We need the link between the two hinges of a prosthetic thumb. Datum: first hinge, X along the thumb, Y the hinge axis, Z out of its back. The second hinge is parallel, at X 35. Each bends 70 degrees toward -Z and must stop when straight.

- At X 0 the palm presents round heads of 2.5 mm radius. At X 35 the thumb's tip presents cups of 2.65.
- A rubber strip 12 × 1.5 mm lies on each hinge's mid-plane and reaches 14 mm into this part. Its screw, 2.2 × 9.5 mm, enters from -Z at X 10.3, Y -3.5 and at X 24.7, Y 3.5.
- A tendon of two 0.7 mm strands passes 5 mm below the first hinge and 2.5 below the second, pulling up to 50 N.
- A 2 mm elastic cord passes 3.5 mm above both.

The palm is about 21 mm wide at the first hinge, the tip 17 at the second. Greased joints, 5 to 35 °C. Five a year.

The tendon squeezes this link end to end with up to 50 N while two strips, a cord and a tendon all pass through it. PLA is stiff enough. Printed on its side, its layers run along the thumb, so bending doesn't pull them apart.

The body is 16 mm wide at the first hinge and 17 further on. The first end has cups of 2.65 mm radius for the palm's heads, and the far end has heads of 2.5 for the tip. They stand on both sides of a 12.2 mm gap for the strip. Shoulders on the back meet when straight, and 45 degree reliefs on the palm side leave room to bend.

Each strip slips into a slot 1.8 mm high, with a 1.7 mm pilot for its screw. The tendon's channel is 1.5 mm wide and runs over lips of 2 mm radius, so the braid isn't cut. A wall of 0.9 mm stays between channel and slots. The cord has a 2.6 mm bore.

The model, in build123d:

```python
"""Thumb segment."""

import math
from bisect import bisect
from functools import cache
from build123d import *

FINGERS = {
    "Index": ((111, 30, 2), 3, 18, 34, 38, 60),
    "Middle": ((114, 8.5, 3.5), -4, 19, 34, 41, 60),
    "Ring": ((108, -13, 2.5), 0, 18, 34, 39, 60),
    "Little": ((96.5, -33, 1), -8, 15.5, 31, 35, 45)}
FINGER_RANGE = 90
FINGER_BACK = 10.5
FINGER_PAD = 7.5
FINGER_TAPER = 2.5
THUMB_AT = (66.5, 56.5, -30)
THUMB_AIM = (46, 55, -84)  # fan, dip and roll of its first joint: it swings its pad into the index finger's plane
THUMB_FIRST = 35
THUMB_RANGE = 70
THUMB_BEND = 3
THUMB_SEGMENT = ((-1, -8, 8, -7.5, 6.5, 2.8), (9, -8, 8, -7.5, 7, 2.8), (25, -8.5, 8.5, -8.5, 8.5, 2.8), (THUMB_FIRST + 3, -8.5, 8.5, -8, 7, 2.8))
HEAD_R, CUP_PLAY, HEAD_NOSE = 2.5, 0.15, 1.8  # HEAD_NOSE: where the head ends over the flexure
FLEX_T, FLEX_FREE = 1.5, 3  # thickness, free length each side of the pivot
TAB_W = 12
TAB_END = 14
TAB_CORNER = 1.5
TAB_SCREW = (10.3, -3.5)
TAB_SEAT = -4.6
TAB_PLAY = 0.15
SHOULDER_GAP, RELIEF, OPENING, OPENING_Z = 0.1, 0.4, (8.5, 5.5), 4.8  # OPENING: the oval mouth of each finger's extensor channel
KNUCKLE_LIPS, OUTER_LIP = {"Finger": (3, 16), "Little": (4.5, 12), "Thumb": (5, 8)}, (2.5, 5.2)
TENDON_D, CHANNEL, CHANNEL_MOUTH, LIP_R = 0.7, 1.5, 4.5, 2
TAB_FLOOR, RECESS_WINDOW = 0.9, 3  # least wall between a tab's slot and the tendon; opening from a knuckle screw's recess to it
THUMB_TAB_SEAT = -6.7
MOUTH_FLARE = ((2.3, 0, -1.9), (11.4, 0, -FINGER_PAD))  # beyond this line a finger's tendon slot widens at 45 degrees
TENDON_CLAMP = (22.5, -4.8)
EXTENSOR_BORE = 2.6
EXTENSOR_Z = 3.6
EYES_APART = 42
STROKE = 20
BANK_AT, BANK_PITCH, BANK_FANS = (17, 1.5, -3), 15.5, (3, 0, -4, -8)  # each actuator points at its knuckle
THUMB_DRIVE_AT = (33.5, -18.5, -18.7)
THUMB_DRIVE_FAN = 67
PLAY = 0.2
LEAD_IN = 0.4
TAPPING_PILOT = 1.7
TAPPING_RECESS = 4.5
UP = (Align.CENTER, Align.CENTER, Align.MIN)


def along(rows, x):
    """The row at x, on smooth curves that pass through the given rows and never overshoot them."""
    k = min(max(bisect([row[0] for row in rows], x) - 1, 0), len(rows) - 2)
    step = rows[k + 1][0] - rows[k][0]
    t = (x - rows[k][0]) / step

    def slope(j, i):
        p, q = ((rows[m + 1][i] - rows[m][i]) / (rows[m + 1][0] - rows[m][0]) for m in (max(j - 1, 0), min(j, len(rows) - 2)))
        return 2 * p * q / (p + q) if p * q > 0 else 0

    return [(1 + 2 * t) * (1 - t) ** 2 * rows[k][i] + t * (1 - t) ** 2 * step * slope(k, i)
            + t * t * (3 - 2 * t) * rows[k + 1][i] + t * t * (t - 1) * step * slope(k + 1, i) for i in range(1, len(rows[0]))]


def oval(x, turn, y0, y1, z0, z1, full, mid=None, upper=None, inset=0.0, size=1.0):
    """The point of a section at an angle from +Y over +Z."""
    mid = (z0 + z1) / 2 if mid is None else mid
    c, s = math.cos(math.radians(turn)), math.sin(math.radians(turn))
    full = upper if upper and c > 0 else full
    r = size * (abs(c) ** full + abs(s) ** full) ** (-1 / full)
    return Vector(x, (y0 + y1) / 2 + r * c * ((y1 - y0) / 2 - inset), mid + r * s * ((z1 - mid if s > 0 else mid - z0) - inset))


def section(point, count=32):
    """The closed outline through point(angle), with its seam on the palm side."""
    points = [point(270 + 360 * k / count) for k in range(count)]
    return Wire([Edge.make_spline(points, periodic=True, parameters=list(range(count + 1)))])


def spread(start, end, count):
    return [start + (end - start) * k / (count - 1) for k in range(count)]


@cache
def body(rows, inset=0.0, dome=0.0):
    """The smooth solid through rows, or the room inside a wall of inset; dome rounds off the far end."""
    start, end = rows[0][0] - bool(inset), rows[-1][0] - dome + (bool(inset) and not dome)
    stations = [(x, 1) for x in spread(start, end, max(2 * len(rows) + 2, round((end - start) / 7)))]
    if dome:
        stations += [(end + (dome - inset) * math.sin(math.radians(a)), math.cos(math.radians(a))) for a in spread(14, 82, 6)]
    return Solid.make_loft([section(lambda turn: oval(x, turn, *along(rows, x), inset=inset, size=size)) for x, size in stations])


def block(x, y, z):
    """A box between the limits x, y and z."""
    return Solid.make_box(x[1] - x[0], y[1] - y[0], z[1] - z[0], Plane((x[0], y[0], z[0])))


def facing(point, way):
    return Plane(point, z_dir=way).location


def sunk(places, depth):
    return [place * Pos(0, 0, -depth) for place in places]


def lip(sizes, side=1, pivot=0):
    """x and z of the centre of the rounded lip that the tendon runs over, before (-1) or after (1) a joint."""
    arm, distance = sizes
    return pivot + side * distance, -(arm + TENDON_D / 2 + LIP_R)


def tendon_drawn(lips, bend):
    """The tendon that both joints take up at this bend: of the stroke of 20, 19.5 in a finger at 90 degrees and 13 in the thumb at 70."""
    half = math.radians(bend / 2)
    return sum(2 * x * (1 - math.cos(half)) - 2 * z * math.sin(half) - (2 * LIP_R + TENDON_D) * half for x, z in map(lip, (lips, OUTER_LIP)))


class Digit:
    """A digit's places as drawn. In each, X runs along the digit, Y is the joint's axis and Z comes out of its back."""

    def __init__(self, knuckle, length, bend, reach, drive, flexure):
        self.length, self.bend, self.reach, self.drive, self.flexure = length, bend, reach, drive, flexure
        self.knuckle, self.lips = knuckle, KNUCKLE_LIPS[flexure]
        self.segment = knuckle * Rot(0, bend, 0)
        self.middle = self.segment * Pos(length, 0, 0)
        self.tip = self.tip_at(bend)
        self.clamp = self.tip * CLAMP_SCREW
        self.travel = round(tendon_drawn(self.lips, reach), 1)
        self.drawn_in = self.travel * bend / reach
        self.rod = drive * Pos(EYES_APART + STROKE - self.drawn_in, 0, 0)
        self.seat = THUMB_TAB_SEAT if flexure == "Thumb" else TAB_SEAT
        self.screws = [knuckle * tab_screw(-1, self.seat), self.segment * tab_screw(1), self.middle * tab_screw(-1), self.tip * tab_screw(1)]

    def tip_at(self, bend):
        return self.knuckle * Rot(0, bend, 0) * Pos(self.length, 0, 0) * Rot(0, bend, 0)


def tab_screw(side, z=TAB_SEAT):
    """The screw through a flexure's tab, before (-1) or after (1) the joint."""
    return Pos(side * TAB_SCREW[0], side * TAB_SCREW[1], z) * Rot(180, 0, 0)


CLAMP_SCREW = Pos(TENDON_CLAMP[0], 0, TENDON_CLAMP[1]) * Rot(180, 0, 0)  # on a tip
ON_EXTENSOR = facing((0, 0, EXTENSOR_Z), (1, 0, 0))  # on a segment or tip
DIGITS = {name: Digit(Pos(at) * Rot(0, 0, fan), length, bend, FINGER_RANGE,
                      Pos(BANK_AT) * Pos(0, (1.5 - k) * BANK_PITCH, 0) * Rot(0, 0, BANK_FANS[k]), "Little" if name == "Little" else "Finger")
          for k, (name, (at, fan, _, length, _, bend)) in enumerate(FINGERS.items())}
THUMB = DIGITS["Thumb"] = Digit(Pos(THUMB_AT) * Rot(0, 0, THUMB_AIM[0]) * Rot(0, THUMB_AIM[1], 0) * Rot(THUMB_AIM[2], 0, 0), THUMB_FIRST,
                                THUMB_BEND, THUMB_RANGE, Pos(THUMB_DRIVE_AT) * Rot(0, 0, THUMB_DRIVE_FAN) * Rot(-90, 0, 0), "Thumb")


def bore(places, d, top, bottom, mode=Mode.SUBTRACT):
    """A round hole, or with Mode.ADD a boss, between two heights of each place."""
    with Locations(*sunk(places, -bottom)):
        Cylinder(d / 2, top - bottom, align=UP, mode=mode)


@cache
def tendon_way(start, end, *lips):
    """A tendon's channel from x = start to end. Its floor runs from lip to lip, and beyond them falls away at 45 degrees,
    as the tendon does in a fist. Its roof leaves a wall of two beads under the flexure's slot."""
    (x0, z0), (x1, z1), roof = lips[0], lips[-1], LIP_R + CHANNEL
    floor = [(start, z0 - x0 + start)] * (start < x0) + [*lips, (end, z1 - end + x1)]
    with BuildPart() as channel:
        with BuildSketch(Plane.XZ):
            Polygon(*floor, *[(x, z + roof) for x, z in dict.fromkeys([(end, z1), *lips[::-1], (start, z0)])], align=None)
            for a, b in zip(floor, floor[1:]):
                SlotArc(Edge.make_line(a, b), 2 * LIP_R, mode=Mode.SUBTRACT)
        extrude(amount=CHANNEL / 2, both=True)
        split(bisect_by=Plane.XY.offset(-FLEX_T / 2 - TAB_PLAY - TAB_FLOOR), keep=Keep.BOTTOM)
    return channel.part


@cache
def joint_side(side, rounding=0.0, reach=30):
    """What a joint takes from the piece before it (-1), which keeps the head, or after it (1), which gets the cup. The shoulders
    on the back meet when the joint is straight; the 45 degree reliefs on the palm side let it close to a right angle."""
    outline = ((SHOULDER_GAP, reach), (SHOULDER_GAP, RELIEF - SHOULDER_GAP), (TAB_END + RELIEF, -TAB_END), (TAB_END + RELIEF, -reach),
               (-reach, -reach), (-reach, reach))
    with BuildPart() as cut:
        with BuildSketch(Plane.XZ):
            Polygon(*[(side * x, z) for x, z in outline[::-side]], align=None)
            if side < 0:
                Circle(HEAD_R, mode=Mode.SUBTRACT)
            else:
                Circle(HEAD_R + CUP_PLAY)
            if rounding:  # a knuckle's crown rolls down to its shoulder
                with BuildLine():
                    crown = RadiusArc((0, FINGER_BACK - rounding), (side * 3 * rounding, FINGER_BACK + 1.5), side * 6 * rounding)
                    Polyline(crown @ 1, (side * 3 * rounding, reach), (0, reach), crown @ 0)
                make_face()
        extrude(amount=reach, both=True)
    return cut.part


@cache
def tab_seat(side, screw_z=TAB_SEAT):
    """The gap in which a flexure bends, the slot that its tab slips into, dry, and the hole of the screw that pins it there."""
    half = FLEX_T / 2 + TAB_PLAY
    outline = ((-FLEX_FREE, HEAD_R), (-HEAD_NOSE, HEAD_R), (-HEAD_NOSE, half), (TAB_END + PLAY, half), (TAB_END + PLAY, -half),
               (FLEX_FREE + LEAD_IN, -half), (FLEX_FREE, -half - LEAD_IN), (FLEX_FREE, -FLEX_FREE), (-FLEX_FREE, -FLEX_FREE))
    with BuildPart() as seat:
        with BuildSketch(Plane.XZ):
            Polygon(*[(side * x, z) for x, z in outline], align=None)
        extrude(amount=(TAB_W + PLAY) / 2, both=True)
        fillet(seat.edges().filter_by(Axis.Z).group_by(Axis.X)[-1 if side > 0 else 0], TAB_CORNER)
        bore([tab_screw(side, screw_z)], TAPPING_PILOT, 0, -10, Mode.ADD)
        bore([tab_screw(side, screw_z)], TAPPING_RECESS, 12, 0, Mode.ADD)
    return seat.part


def recess_window(side):
    """Opens the recess of a knuckle's screw into the tendon's slot beside it, where a wall would be too thin to print."""
    near, far = sorted((0, side * (TAB_SCREW[1] + CHANNEL / 2)))
    return tab_screw(side) * block((-RECESS_WINDOW / 2, RECESS_WINDOW / 2), (near, far), (0, FINGER_PAD))


def outer_half(name):
    """Half a finger's width at its outer joint, with room for head and cup beside the flexure."""
    return max(FINGERS[name][2] / 2 - 0.8, FINGERS["Little"][2] / 2)


name = "Thumb"

length, rows = DIGITS[name].length, THUMB_SEGMENT
if name in FINGERS:
    half = FINGERS[name][2] / 2
    rows = ((-1, -half, half, -FINGER_PAD, FINGER_BACK, 2.8), (length * 0.4, -half, half, -FINGER_PAD, FINGER_BACK - 1, 2.7),
            (length * 0.8, -half, half, -FINGER_PAD, FINGER_BACK - 1.5, 2.6),
            (length + FLEX_FREE, -outer_half(name), outer_half(name), -FINGER_PAD, FINGER_BACK - FINGER_TAPER, 2.5))
with BuildPart() as segment:
    add(body(rows))
    for side, x in ((1, 0), (-1, length)):
        add([Pos(x, 0, 0) * joint_side(side), Pos(x, 0, 0) * tab_seat(side)], mode=Mode.SUBTRACT)
    if name in FINGERS:
        with BuildSketch(Plane.YZ):
            with Locations((0, OPENING_Z)):
                Ellipse(OPENING[0] / 2, OPENING[1] / 2)
        extrude(amount=2 * FLEX_FREE, mode=Mode.SUBTRACT)
    add(tendon_way(0, length, lip(DIGITS[name].lips), lip(OUTER_LIP, -1, length)), mode=Mode.SUBTRACT)
    add(recess_window(1), mode=Mode.SUBTRACT)
    if DIGITS[name].flexure == "Finger":
        start, end = map(Vector, MOUTH_FLARE)
        with BuildSketch(Plane(start, x_dir=(0, 1, 0), z_dir=end - start)):
            with Locations((0, CHANNEL / 2)):
                Polygon((0, 0), (-CHANNEL_MOUTH, -CHANNEL_MOUTH), (CHANNEL_MOUTH, -CHANNEL_MOUTH), align=None)
        extrude(amount=(end - start).length, mode=Mode.SUBTRACT)
    bore([ON_EXTENSOR], EXTENSOR_BORE, length + HEAD_NOSE, 0)

result = segment.part
```
